- The visible top of a round floor robot. It hides the shell's six screw towers and the gap behind the moving bumper.
- Datum: the robot's axis on the shell's flat deck; y to the rear, mm.
- Scanner collar: 90 across, 6 high, with a rounding of 0.5 at its foot. Nothing may rise above it, or the laser is blocked.
- Holes in the deck, 4.8 wide and deeper than 8: (±65, -122), (±146, 15), (±112, 98).
- Buttons: 14 across at (±9.5, -100), 2.3 high; they need 0.4 of play all round.
- At the front the deck ends at radius 146. The bumper's inner edge is at 149.7, 0.3 below the deck, and moves 3.5 inward.
- At the rear a finger reaches down through a scoop 22 wide, from y 149.5 outward.
- Finger pressure of 50 N at the rim; damp cloths. 60,000 a year.

No screw may show, so the cover is stuck down with adhesive film. What remains is to place it.

The collar centres it in a hole of 90.5 mm. Six pegs in the deck's holes stop it turning. They are flat, 4.4 x 1 mm, with the long side across the radius. They leave 0.2 mm each way against rotation but are free toward the centre, so shrinkage of a 306 mm disc does no harm. Their 1 mm is half of the 2 mm wall, which is about the rule behind a visible face: at 1.5 mm they would be 75% of it, and six sink marks would show on top.

The disc is 2 mm thick. Its radius of 153 mm overlaps the bumper's edge by 3.3 mm, so the gap stays hidden. At the rim, 50 N on a 20 mm width, 7 mm out from the deck, gives 350 / 13.3 = 26 MPa. PC-ABS takes that and stands knocks.

The button holes are 14.8 mm with a small bevel, and a notch leaves the scoop open. It is injection moulded, parted at the underside and gated at the edge.

The part in build123d (millimetres):

```python
"""Top cover. z is counted from the floor, so the shell's deck lies at z = 75."""

from math import atan2, copysign, degrees, dist, radians, tan
from build123d import *

SIDES = (1, -1)  # left, right
WALL = 2
DRAFT = 0.6
TOP_Z = 75
SHELL_SCREWS = (((65, -122), 8.5, 20.5), ((146, 15), 7.5, 44), ((112, 98), 7.5, 44))  # place, well, seat height
COVER_R = 153
BUTTON, BUTTON_D, BUTTON_PLAY = (9.5, -100), 14, 0.4
COLLAR_D = 90
SCOOP_X, SCOOP_Y = 11, 149.5  # half the width of the finger's scoop, and the y where it begins


def both(*points):
    """Each point and its mirror image across the robot's centre line."""
    return [(side * x, y) for x, y in points for side in SIDES]


def facing_up(face):
    return face if face.normal_at().Z > 0 else -face


def outline(*corners):
    """A sketch through corners (x, y), or (x, y, radius) where one is rounded; a negative radius is a chamfer."""
    face = facing_up(Face(Wire.make_polygon([c[:2] for c in corners])))
    for radius in sorted({c[2] for c in corners if len(c) > 2 and c[2]}):
        spots = [Vector(*c[:2]) for c in corners if c[2:] == (radius,)]
        vertices = [v for v in face.vertices() if any((Vector(v) - s).length < 1e-6 for s in spots)]
        face = face.fillet_2d(radius, vertices) if radius > 0 else face.chamfer_2d(-radius, -radius, vertices)
    return facing_up(face)


def rect(x0, x1, y0, y1, r=0):
    return outline((x0, y0, r), (x1, y0, r), (x1, y1, r), (x0, y1, r))


def slot(a, b, w):
    """A round-ended slot of width w from a to b."""
    length, angle = dist(a, b), degrees(atan2(b[1] - a[1], b[0] - a[0]))
    r = w / 2
    edges = [Edge.make_line((0, -r), (length, -r)), Edge.make_three_point_arc((length, -r), (length + r, 0), (length, r)),
             Edge.make_line((length, r), (0, r)), Edge.make_three_point_arc((0, r), (-r, 0), (0, -r))]
    return Pos(*a) * Rot(0, 0, angle) * facing_up(Face(Wire(edges)))


def faces_of(sketch):
    return [f for s in sketch for f in faces_of(s)] if isinstance(sketch, (list, tuple)) else list(sketch.faces())


def prisms(sketch, z0, z1, draft_angle=DRAFT, plane=Plane.XY):
    """The sketch, true to size at z0, drawn out to z1; its walls lean in by the draft on the way."""
    solids, way = [], (0, 0, copysign(1, z1 - z0))
    for face in faces_of(sketch):
        solid = Solid.extrude(Pos(0, 0, z0) * face, (0, 0, z1 - z0))
        if draft_angle:
            walls = [f for f in solid.faces() if f.bounding_box(optimal=False).size.Z > abs(z1 - z0) / 2]
            solid = solid.draft(walls, Plane((0, 0, z0), z_dir=way), draft_angle)
        solids.append(plane.location * solid)
    return solids


def pad(sketch, z0, z1, draft_angle=DRAFT, plane=Plane.XY):
    """Feature: a drafted extrusion."""
    add(prisms(sketch, z0, z1, draft_angle, plane))


def pocket(sketch, z0, z1, draft_angle=DRAFT, plane=Plane.XY):
    """Feature: a drafted cut that opens at z0."""
    add(prisms(sketch, z0, z1, draft_angle, plane), mode=Mode.SUBTRACT)


def bores(points, d, z0, z1, lead=0.0, draft_angle=0, plane=Plane.XY):
    """Round holes that open at z0, with a lead-in chamfer there."""
    way, r = copysign(1, z1 - z0), d / 2
    mouth = [(r + lead, z0), (r, z0 + way * lead)] if lead else [(r, z0)]
    tool = spun((0, z0), *mouth, (r - abs(z1 - z0) * tan(radians(draft_angle)), z1), (0, z1))
    return [plane.location * Pos(*p) * tool for p in points]


def holes(*sizes, **options):
    """Feature: round holes."""
    add(bores(*sizes, **options), mode=Mode.SUBTRACT)


def spun(*corners, start=180, arc=360):
    """The profile (r, z[, corner radius]) revolved about z."""
    return Solid.revolve(Rot(0, 0, start) * Plane.XZ.location * outline(*corners), arc, Axis.Z)


def heading(a, b):
    return degrees(atan2(b[1] - a[1], b[0] - a[0]))


COVER_PEG_D, COVER_PEG_T = 4.8, 1  # the pegs' holes, and the pegs' thickness: half the wall, so that no sink marks show on top


def scoop():
    return rect(-SCOOP_X, SCOOP_X, SCOOP_Y, 200, 3)


top, reach = TOP_Z + WALL, (COVER_PEG_D - 0.4 - COVER_PEG_T) / 2
with BuildPart() as cover:
    add(spun((0, TOP_Z), (COVER_R, TOP_Z), (COVER_R, TOP_Z + 0.7), (COVER_R - 2, top, 3), (0, top), start=90))
    # The scanner's collar centres it on its adhesive film; six flat pegs keep it from turning, and are free toward the centre
    pad([Pos(*p) * Rot(0, 0, heading((0, 0), p)) * slot((0, -reach), (0, reach), COVER_PEG_T) for at, _, _ in SHELL_SCREWS for p in both(at)], TOP_Z, TOP_Z - 5)
    for face, other in ((top, TOP_Z), (TOP_Z, top)):
        holes([(0, 0)], COLLAR_D + 0.5, face, other, 0.5)
    pocket(scoop(), TOP_Z, top, 0)
    holes(both(BUTTON), BUTTON_D + 2 * BUTTON_PLAY, top, TOP_Z, 0.4)

result = cover.part
```
